This arm joins the shoulder and elbow of a welding robot and carries the upper motors' cable. Datum: the shoulder axis in the plane of both gear outputs; z along the arm, x forward, y toward the gear unit.

- Shoulder output, z 0: 160 mm register, 3 mm high, nine M12 on 122 mm.
- Elbow output, z 900: 126 mm register, 3 mm high, eight M8 on 100 mm.
- Two 30 mm stop posts at x ±50, z 165, pressed 40 mm deep from y 18. Either takes 24 kN sideways.
- Bending at the shoulder: 2,904 N m.
- A 13 mm cable enters through a cover behind the shoulder (six M5 on 167 mm, y −122), is clipped at z 460 and 628, and leaves through the elbow in a 40 mm bushing.
- A chafe pad at x 91, y −65, with M5 at z 254 and 290.
- Two sealing caps, pressed in from y −122: 120 × 12 mm behind the elbow, 68 × 8 mm at z 290.
- Zero notches at x 0, to line up with those of the gear unit at z 130 and of the elbow housing at z 800.
- Spatter and damp. 1,500 a year.

A closed box is the stiffest shape that still leaves room for a cable. I cast it in ductile iron, lying flat round one sand core, 110 mm deep with 6 mm walls. It narrows from 236 mm wide at the shoulder to 154 mm below the elbow. Near the middle, 2,904 N m gives about 20 MPa.

Two windows, 58 × 80 mm, hold the core in the mould and later let fingers and a key reach the clips. Openings behind both hubs admit the output screws.

The stop posts load the wall locally. From z 50 to 205 it is doubled to 12 mm, and a 12 mm rib, reaching 30 mm in from the outer face, ties both post bosses to the side walls.

Both hub faces are machined in one set-up, so the axes come out parallel. An 8 mm hole at the bottom drains what enters by the windows.

CAD program (CadQuery, mm):

```python
"""Lower arm. The origin lies on the shoulder axis, 100 mm from the plane of the gear outputs toward the gear unit: y here is the brief's y less 100."""

import math
import cadquery as cq

ARM_L = 900
DRAFT = 2
STOCK = 3
EDGE = 0.5
MILLED_PLAY = 0.12
PITCH = {5: 0.8}
CLEAR = {8: 9, 12: 13.5}
DRILL_POINT = 140
PAD_CORNER, MARK_W, MARK_DEPTH = 10, 3, 1.5


def turned(at, outside):
    """A solid about Y from lines of (diameter, y)."""
    lines = dict.fromkeys([(0, outside[0][1]), *outside, (0, outside[-1][1])])
    return (
        cq.Workplane("XY", origin=(at[0], 0, at[1]))
        .polyline([(d / 2, y) for d, y in lines])
        .close()
        .revolve(360, (0, 0, 0), (0, 1, 0))
    )


def round_far_edge(solid, start, end, round_off):
    return solid.faces(">Y" if end > start else "<Y").edges().fillet(round_off) if round_off else solid


def boss(at, d, start, end, round_off=0, draft=DRAFT):
    lean = abs(end - start) * math.tan(math.radians(draft))
    return round_far_edge(turned(at, [(d, start), (d - 2 * lean, end)]), start, end, round_off)


def rod(at, d, start, end):
    return boss(at, d, start, end, draft=0)


def rounded(width, height, r):
    sketch = cq.Sketch().rect(width, height)
    return sketch.vertices().fillet(r) if r else sketch


def block(u0, u1, v0, v1, r, start, end, round_off=0):
    """A rectangle drawn from start to end along Y, with draft and a rounded far edge."""
    lean = abs(end - start) * math.tan(math.radians(DRAFT))
    near = rounded(u1 - u0, v1 - v0, r)
    far = rounded(u1 - u0 - 2 * lean, v1 - v0 - 2 * lean, r and r - lean)
    solid = (
        cq.Workplane("XZ", origin=((u0 + u1) / 2, start, (v0 + v1) / 2))
        .placeSketch(near, far.moved(cq.Location(cq.Vector(0, 0, start - end))))
        .loft(ruled=True)
    )
    return round_far_edge(solid, start, end, round_off)


def facing(at, d, level, out, stock=STOCK):
    """The stock above a round face; out is the way the face looks along Y."""
    return turned(at, [(d, level), (d, level + out * stock)])


def seat(at, d, level, out, depth):
    """A fitted bore with a broken edge."""
    return turned(at, [(d, level - out * depth), (d, level - out * EDGE), (d + 2 * EDGE, level)])


def tapped(at, d, level, out, depth):
    drill, full = round(d - PITCH[d] + 0.01, 1), depth + 2.5 * PITCH[d]
    tip = drill / 2 / math.tan(math.radians(DRILL_POINT / 2))
    lines = [(0, full + tip), (drill, full), (drill, depth), (d, depth), (d, 0)]
    return turned(at, [(w, level - out * deep) for w, deep in lines])


def pad(at, level, width, height):
    return (
        cq.Workplane("XZ", origin=(at[0], level, at[1]))
        .placeSketch(rounded(width, height, PAD_CORNER))
        .extrude(-STOCK)
    )


def section(x, y0, y1, z0, z1, n, slope):
    """The outline across X at x. n: 2 an ellipse, 3 full, 6 nearly square. Both halves lean in from the middle by slope."""
    y, half, mid, edges = (y0 + y1) / 2, (y1 - y0) / 2, (z0 + z1) / 2, []
    for high in (z1 - mid, z0 - mid):
        lean = min(slope * abs(high), 0.6 * half)
        turns = [k * math.pi / 400 for k in range(401)]
        rise = [abs(math.sin(t)) ** (2 / n) if 0 < k < 400 else 0 for k, t in enumerate(turns)]
        fine = [(x, y + (half - lean * r) * math.copysign(abs(math.cos(t)) ** (2 / n), math.cos(t)), mid + high * r) for t, r in zip(turns, rise)]
        run = [0]
        for a, b in zip(fine, fine[1:]):
            run.append(run[-1] + math.dist(a, b))
        between = []
        for k in range(1, 12):
            s = run[-1] * k / 12
            i = sum(r <= s for r in run) - 1
            a, b = cq.Vector(fine[i]), cq.Vector(fine[i + 1])
            between.append(a + (b - a) * ((s - run[i]) / (run[i + 1] - run[i])))
        ways = [cq.Vector(0, -lean, way * high).normalized() * (run[-1] / 12) for way in (1, -1)]
        points = [cq.Vector(fine[0]), *between, cq.Vector(fine[-1])]
        edges.append(cq.Edge.makeSpline(points, tangents=ways, parameters=list(range(13)), scale=False))
    return cq.Wire.assembleEdges(edges)


def barrel(row, depth):
    """Rows that close an end as a drum about Z."""
    x, y0, y1, z0, z1, n = row
    shares = (0.12, 0.2, 0.3, 0.4, 0.5, 0.6, 0.7, 0.8, 0.87, 0.93, 0.97, 0.99, 1)
    return [(x + depth * (1 - math.sqrt(1 - f * f)), y0 * f, y1 * f, *(z * (1 - (1 - f) ** 4 * 1.3) for z in (z0, z1)), n) for f in shares]


def even(rows):
    """Rows at even steps, on curves through the given ones that never overshoot them."""
    gaps = [math.hypot(b[0] - a[0], max(abs(v - u) for u, v in zip(a[1:5], b[1:5]))) for a, b in zip(rows, rows[1:])]
    rates = [[(v - u) / h for u, v in zip(a, b)] for a, b, h in zip(rows, rows[1:], gaps)]
    slopes = [rates[0], *([2 * p * q / (p + q) if p * q > 0 else 0 for p, q in zip(a, b)] for a, b in zip(rates, rates[1:])), rates[-1]]
    out, count = [], min(max(round(sum(gaps) / 12), 14), 40)
    for i in range(count):
        s, k = i * sum(gaps) / (count - 1), 0
        while k < len(gaps) - 1 and s > gaps[k]:
            s, k = s - gaps[k], k + 1
        t, h = s / gaps[k], gaps[k]
        out.append([(1 + 2 * t) * (1 - t) ** 2 * a + t * (1 - t) ** 2 * h * p + t * t * (3 - 2 * t) * b + t * t * (t - 1) * h * q
                    for a, b, p, q in zip(rows[k], rows[k + 1], slopes[k], slopes[k + 1])])
    return out


def body(rows, at, wall=0, draft=1.5):
    """A smooth solid along X through rows of (x, half width, half height, fullness); with wall, the room inside it."""
    rows = [(x, wall - w, w - wall, wall - h, h - wall, n) for x, w, h, n in rows]
    first, last = rows[0], rows[-1]
    rows = barrel((first[0] - first[2], *first[1:]), first[2]) + rows[1:-1] + barrel((last[0] + last[2], *last[1:]), -last[2])[::-1]
    wires = [section(*row, math.tan(math.radians(draft))).moved(cq.Location(at)) for row in even(rows)]
    return cq.Workplane(obj=cq.Solid.makeLoft(wires))


# output diameter, then pitch circle, size and count of the output screws
REDUCER_2 = (160, 122, 12, 9)
REDUCER_3 = (126, 100, 8, 8)
RECESS = 3
CLIP_SCREW = 5
CLIP_REACH = 15

SMALL_CAP = (68, 8)
OUTPUT_Y = -100  # both gear outputs carry the lower arm in this plane
DRUM_MARK_R = 130
ARM_FACE, ARM_HALF, ARM_WALL = -110, 55, 6
ARM_MID, ARM_BACK = ARM_FACE - ARM_HALF, ARM_FACE - 2 * ARM_HALF
ARM_PLANE = cq.Plane(origin=(0, ARM_MID, 0), xDir=(0, 0, 1), normal=(0, 1, 0))
ARM_ROWS = [(0, 118, ARM_HALF, 5), (60, 110, ARM_HALF, 5), (130, 97, ARM_HALF, 5), (210, 91, ARM_HALF, 5), (480, 85, ARM_HALF, 5),
            (760, 77, ARM_HALF, 5), (830, 80, ARM_HALF, 5), (ARM_L, 88, ARM_HALF, 5)]
HUBS = [(0, 0), (0, ARM_L)]
HUB_D, HUB_FLOOR, HUB_OPENING, HUB_RIM_D, HUB_HOLE, HUB_RELIEF_D = (184, 146), -124, (150, 120), (184, 142), 56, 80
HUB_FACE = OUTPUT_Y + RECESS
WINDOW_Z, WINDOW_W, WINDOW_H, WINDOW_R = (460, 628), 58, 80, 20
SMALL_CAP_AT, SMALL_CAP_RIM_D, SMALL_CAP_SHOULDER = (0, 290), 86, 4
DAMPER_2_POST, DAMPER_2_SEAT = 30, 40  # the steel post is pressed so deep into its casting
DAMPER_2_X, DAMPER_2_Z = 50, 165
DAMPER_2_LEVEL = -82
DAMPER_2_POINTS = [(-DAMPER_2_X, DAMPER_2_Z), (DAMPER_2_X, DAMPER_2_Z)]
DOUBLER_Z, DOUBLER_HALF, ARM_RIB_T, ARM_RIB_H = (50, 205), 100, 12, 30
ARM_MARK_LUGS = [(HUB_D[0] / 2 - 8, DRUM_MARK_R + 8), (ARM_L - HUB_D[1] / 2 + 8, ARM_L - 92)]  # root and tip
CLIP_LEVEL = ARM_BACK + 20
COVER_LEVEL = ARM_BACK - 2
CHAFE_Z, CHAFE_LEVEL = 272, 91


def arm_skin():
    skin = body(ARM_ROWS, ARM_PLANE)
    for (x, z), d in zip(HUBS, HUB_D):
        meeting = cq.selectors.BoxSelector((x - 100, ARM_FACE - 16, z - 100), (x + 100, OUTPUT_Y, z + 100), boundingbox=True)
        skin = skin.union(boss((x, z), d, ARM_FACE - 18, HUB_FACE + STOCK)).edges(meeting).fillet(4)
    for at in DAMPER_2_POINTS:
        skin = skin.union(boss(at, 56, ARM_FACE - 24, DAMPER_2_LEVEL + 2))
    for lug in ARM_MARK_LUGS:
        skin = skin.union(block(-7, 7, *sorted(lug), 3, ARM_FACE - 4, HUB_FACE + 2))
    for at, d in zip(HUBS + [SMALL_CAP_AT], HUB_RIM_D + (SMALL_CAP_RIM_D,)):
        skin = skin.union(boss(at, d, ARM_BACK + 18, COVER_LEVEL - STOCK))
    chafe = (78, CHAFE_LEVEL + 2, CHAFE_Z - 33, CHAFE_Z + 33, 2)
    parting = ARM_MID + 1
    return skin.union(block(*chafe, parting, ARM_MID - 16).union(block(*chafe, parting, ARM_MID + 16)))


def arm_room():
    room = body(ARM_ROWS, ARM_PLANE, ARM_WALL)
    for hub, d in zip(HUBS, HUB_D):
        room = room.cut(boss(hub, d - 14, ARM_FACE, HUB_FLOOR - 2, 3))
    for hub, d in zip(HUBS, HUB_RIM_D):
        room = room.cut(boss(hub, d + 2, ARM_BACK, ARM_BACK + 14, 3))
    for at in DAMPER_2_POINTS:
        room = room.cut(boss(at, 50, ARM_FACE, DAMPER_2_LEVEL - DAMPER_2_SEAT - ARM_WALL, 5))
    room = room.cut(block(-DOUBLER_HALF, DOUBLER_HALF, *DOUBLER_Z, 0, ARM_FACE, ARM_FACE - 2 * ARM_WALL, 3))
    room = room.cut(block(-DOUBLER_HALF, DOUBLER_HALF, DAMPER_2_Z - ARM_RIB_T / 2, DAMPER_2_Z + ARM_RIB_T / 2, 0,
                          ARM_FACE, ARM_FACE - ARM_RIB_H, 3))
    room = room.cut(boss(SMALL_CAP_AT, SMALL_CAP_RIM_D, ARM_BACK + ARM_WALL / 2, ARM_BACK + ARM_WALL + SMALL_CAP_SHOULDER, 3))
    for z in WINDOW_Z:
        room = room.cut(block(-20, 22, z - 12, z + 12, 8, ARM_BACK, CLIP_LEVEL + 2))

    for at, d in zip(HUBS + [SMALL_CAP_AT], HUB_OPENING + SMALL_CAP[:1]):
        room = room.union(rod(at, d - 6, ARM_MID - 10, ARM_BACK - 7))
    for hub in HUBS:
        room = room.union(rod(hub, HUB_HOLE, ARM_MID + 10, OUTPUT_Y))
        for start, end in ((OUTPUT_Y + 8, OUTPUT_Y - 6), (HUB_FLOOR - 4, HUB_FLOOR + 7)):
            room = room.union(boss(hub, HUB_RELIEF_D, start, end, 3))
    for z in WINDOW_Z:
        window = (
            cq.Workplane("XZ", origin=(0, ARM_FACE + 2, z))
            .placeSketch(rounded(WINDOW_W, WINDOW_H, WINDOW_R))
            .extrude(ARM_FACE + 2 - (ARM_MID + 10))
        )
        room = room.union(window)
    return room


arm = arm_skin().cut(arm_room())

# hubs
for hub, reducer, d, opening, rim in zip(HUBS, (REDUCER_2, REDUCER_3), HUB_D, HUB_OPENING, HUB_RIM_D):
    output, output_pcd, output_screw, output_count = reducer
    screws = (
        cq.Workplane("XZ", origin=(hub[0], OUTPUT_Y, hub[1]))
        .polarArray(output_pcd / 2, 0, 360, output_count)
        .circle(CLEAR[output_screw] / 2)
        .extrude(OUTPUT_Y - HUB_FLOOR + STOCK)
    )
    arm = (
        arm.cut(facing(hub, d + 4, HUB_FACE, 1))
        .cut(seat(hub, output + MILLED_PLAY, HUB_FACE, 1, RECESS))
        .cut(facing(hub, rim + 4, COVER_LEVEL, -1))
        .cut(seat(hub, opening, COVER_LEVEL, -1, 22))
        .cut(facing(hub, opening - 3, HUB_FLOOR, -1, 2))
        .cut(screws)
    )

# the notches that stand in line across a joint at its zero, where the turn counter is set
for root, tip in ARM_MARK_LUGS:
    mark = cq.Workplane("XZ", origin=(0, HUB_FACE, tip)).slot2D(28, MARK_W, 90).extrude(MARK_DEPTH)
    arm = arm.cut(pad((0, (root + tip) / 2), HUB_FACE, 28, abs(tip - root) + 12)).cut(mark)

# damper posts
for at in DAMPER_2_POINTS:
    arm = arm.cut(facing(at, 60, DAMPER_2_LEVEL, 1)).cut(seat(at, DAMPER_2_POST, DAMPER_2_LEVEL, 1, DAMPER_2_SEAT))

# clips behind the windows
for z in WINDOW_Z:
    arm = arm.cut(pad((0, z), CLIP_LEVEL, 50, 32)).cut(tapped((CLIP_REACH - 4, z), CLIP_SCREW, CLIP_LEVEL, 1, 11))

# hub cover and small cap
for k in range(6):
    angle = math.radians(30 + 60 * k)
    arm = arm.cut(tapped((167 / 2 * math.cos(angle), 167 / 2 * math.sin(angle)), 5, COVER_LEVEL, -1, 11))
arm = arm.cut(facing(SMALL_CAP_AT, 92, COVER_LEVEL, -1)).cut(seat(SMALL_CAP_AT, SMALL_CAP[0], COVER_LEVEL, -1, SMALL_CAP[1]))

# chafe plate
chafe_face = cq.Workplane("YZ", origin=(CHAFE_LEVEL, ARM_MID, CHAFE_Z))
arm = arm.cut(chafe_face.placeSketch(rounded(44, 78, PAD_CORNER)).extrude(STOCK))
chafe_holes = (
    cq.Workplane("YZ", origin=(CHAFE_LEVEL, ARM_MID, CHAFE_Z))
    .pushPoints([(0, -18), (0, 18)])
    .circle(5 / 2)
    .extrude(-13)
)
arm = arm.cut(chafe_holes)

# lets out what comes in at the windows
drain = cq.Workplane("XY", origin=(0, ARM_MID, -ARM_ROWS[0][1])).circle(8 / 2).extrude(2 * ARM_WALL)

result = arm.cut(drain)
```
